A conductivity sensor rides outside a glider's hull, and this piece holds its front end and leads undisturbed sea water into it. From the axis of an M5 thread, 9 mm deep in a hull ring of 165 mm radius, that ring extends 12 mm fore and aft, and the piece may bear only there, not on the painted tube behind. The sensor is a tube of 16 mm outside and 7 mm bore, weighing 90 g, parallel to the hull at 207 mm radius, with its front end 36 mm aft. A sheet guard arches over it from 25 mm aft, 12 mm in inside radius about the sensor's axis, and needs a 2.9 mm tapping screw each side, 33 mm aft at 191 mm radius. We need 20 a year.

The hull's curve, a raised socket and a water passage would take several set-ups to mill. PA12 powder printing makes them together, without a tool, and paint covers it.

The foot is 30 mm wide, hollowed to the ring's 165 mm radius, with 0.5 mm relief beyond the ring so that it does not rest on the tube. One M5 screw holds it through 8 mm of plastic.

From there a 16 mm wide web rises to a round-topped post of 11.95 mm radius, which fills the guard's front end with 0.05 mm to spare. The guard's screws cut into 2.3 mm holes in the post.

The sensor sits in a 16.2 mm socket about 6 mm deep. Ahead of it an 8 mm passage opens in the web's sloping front face. It is wider than the sensor's 7 mm bore, so it does not throttle the flow.

Both fits are closer than the process holds. A powder print strays by up to about 0.3 mm and paint takes up more, so as printed and painted the post may jam in the guard, and the socket, with 0.1 mm a side, may not take the sensor. Post and socket are therefore masked from the paint and, where tight, the socket is reamed to 16.2 mm right to its floor and the post, round top included, rubbed down to 23.9 mm across before assembly.

CAD program (OpenSCAD, mm):

```openscad
// Probe intake.

$fn = 96;

HULL_R = 165;
RING_W = 24;
PROBE_R = 207;
GUARD_R = 13.5;
GUARD_T = 1.5;
GUARD_Y = 25;
GUARD_SCREWS = [8, 166];
GUARD_SCREW_Z = 191;
CELL_Y = 36;
CLEAR_5 = 5.5;
eps = 0.01;

// An outline in y and z, extruded to both sides of the middle.
module slab(points, width) {
    rotate([90, 0, 90])
        linear_extrude(width, center = true)
            polygon(points);
}

// A cylinder along the hull axis, from y0 to y1.
module bore(d, y0, y1, z = 0) {
    translate([0, y1, z])
        rotate([90, 0, 0])
            cylinder(d = d, h = y1 - y0);
}

// A round-topped post that fills the guard and holds one end of the cell.
module probe_post(y0, y1) {
    r = GUARD_R - GUARD_T;
    translate([0, y1, 0])
        rotate([90, 0, 0])
            linear_extrude(y1 - y0)
                hull() {
                    for (x = [-0.05, 0.05])
                        translate([x, PROBE_R + 0.05])
                            circle(r - 0.1);
                    translate([-(r - 0.05), HULL_R + 6])
                        square([2 * (r - 0.05), PROBE_R - HULL_R - 5.95]);
                }
}

module guard_screws(y) {
    for (way = [1, -1])
        translate([way * GUARD_R, GUARD_Y + y, GUARD_SCREW_Z])
            rotate([0, -way * 90, 0])
                cylinder(d = 2.3, h = 11);
}

module hull_relief() {
    bore(2 * HULL_R, -300, 300, $fn = 720);
    bore(2 * HULL_R + 1, RING_W / 2, 300 + RING_W / 2, $fn = 720);
}

difference() {
    union() {
        slab([[-12, 160], [14, 160], [14, 173], [-12, 173]], 30);
        slab([[7, 172], [GUARD_Y + 6, 171], [GUARD_Y + 6, PROBE_R + 8], [GUARD_Y - 3, PROBE_R + 8]], 16);
        probe_post(GUARD_Y - 1, CELL_Y + 6);  // masked from the paint; where tight, rubbed down to 23.9 across, round top included
    }
    hull_relief();
    bore(16.2, CELL_Y - 0.2, CELL_Y + 6 + eps, PROBE_R);  // the sensor's socket, masked from the paint; where tight, reamed to size right to its floor
    bore(8, 0, CELL_Y, PROBE_R);
    translate([0, 0, 163])
        cylinder(d = CLEAR_5, h = 10 + eps);
    guard_screws(GUARD_SCREWS[0]);
}
```
